A hinge pin for the wheel suspension of an outdoor robot, 1,800 a year.

- The fork is aluminium, 54 mm over its two cheeks, with a 38.4 mm gap and 8 mm holes in line.
- Between the cheeks, a link turns on the pin through 34 degrees, on two PTFE-lined bushes of 8 mm bore, centred 15 mm to either side of the fork's middle.
- The link pulls or pushes with up to 3.0 kN, shared by the bushes.
- The pin must not turn in the fork, or it would wear the soft holes, and it must not creep out.
- A fitter must be able to take it out from either side with a hand tool.
- Salt, water and grit.

Grit and a thin bush lining call for a hard, smooth surface that resists rust, so the pin is 420 stainless, turned, hardened and ground to 7.96 mm to run in the 8 mm bushes.

Each cheek passes 1.5 kN to a bush about 8 mm further in, which bends the pin with some 12 N m. Allowing for the threaded bore, that is about 280 MPa: too much for a soft pin under repeated load, and easy for hardened steel.

Both ends are tapped M5, 12 deep, for flanged screws. The pin is 53.6 long, 0.4 shorter than the fork, so the flanges bear on the cheeks and not on the pin. Tightened against each other, they clamp it so that it neither turns nor wanders. Small chamfers lead it through the bushes without cutting their lining.

The part in build123d (millimetres):

```python
"""Pivot pin."""

from build123d import *

PITCH = {3: 0.5, 4: 0.7, 5: 0.8, 6: 1, 8: 1.25}  # ISO metric coarse
LEAD = 0.5  # lead-in chamfer
PIN_GROUND = 7.96
FORK_W = 54
UP = (0, 0, 1)
DOWN = (0, 0, -1)
ON = (Align.CENTER, Align.CENTER, Align.MIN)


def outline(points, plane=Plane.XY):
    """A closed sketch through points; a third number rounds that corner."""
    with BuildSketch(plane) as sketch:
        Polygon(*[p[:2] for p in points], align=None)
        for p in points:
            if len(p) > 2:
                fillet(sketch.vertices().sort_by_distance(p[:2])[0], p[2])
    return sketch.sketch


def half(profile):
    """A (radius, z) profile, to be revolved about z."""
    return outline(profile, Plane.XZ)


def holes(d, depth, places, along=DOWN, lead=0):
    with Locations(*[Plane(p, z_dir=along) for p in places]):
        Cylinder(d / 2, depth, align=ON, mode=Mode.SUBTRACT)
        if lead:
            Cone(d / 2 + lead, d / 2, lead, align=ON, mode=Mode.SUBTRACT)


def tapped(d, depth, places, along=DOWN):
    """Blind threads, drilled three pitches deeper."""
    holes(d, depth, places, along)
    holes(d - PITCH[d], depth + 3 * PITCH[d], places, along)


def rod_profile(d, length):
    r, z = d / 2, length / 2
    return [(0, -z), (r - LEAD, -z), (r, LEAD - z), (r, z - LEAD), (r - LEAD, z), (0, z)]


def tapped_rod(profile, thread, depth):
    end = profile[-1][1]
    with BuildPart() as piece:
        revolve(half(profile), Axis.Z)
        tapped(thread, depth, [(0, 0, end)])
        tapped(thread, depth, [(0, 0, -end)], UP)
    return piece.part


PIVOT_PIN = rod_profile(PIN_GROUND, FORK_W - 0.4)  # shorter than the fork, so that its screws clamp it there
PIN_THREAD = (5, 12)

result = tapped_rod(PIVOT_PIN, *PIN_THREAD)
```
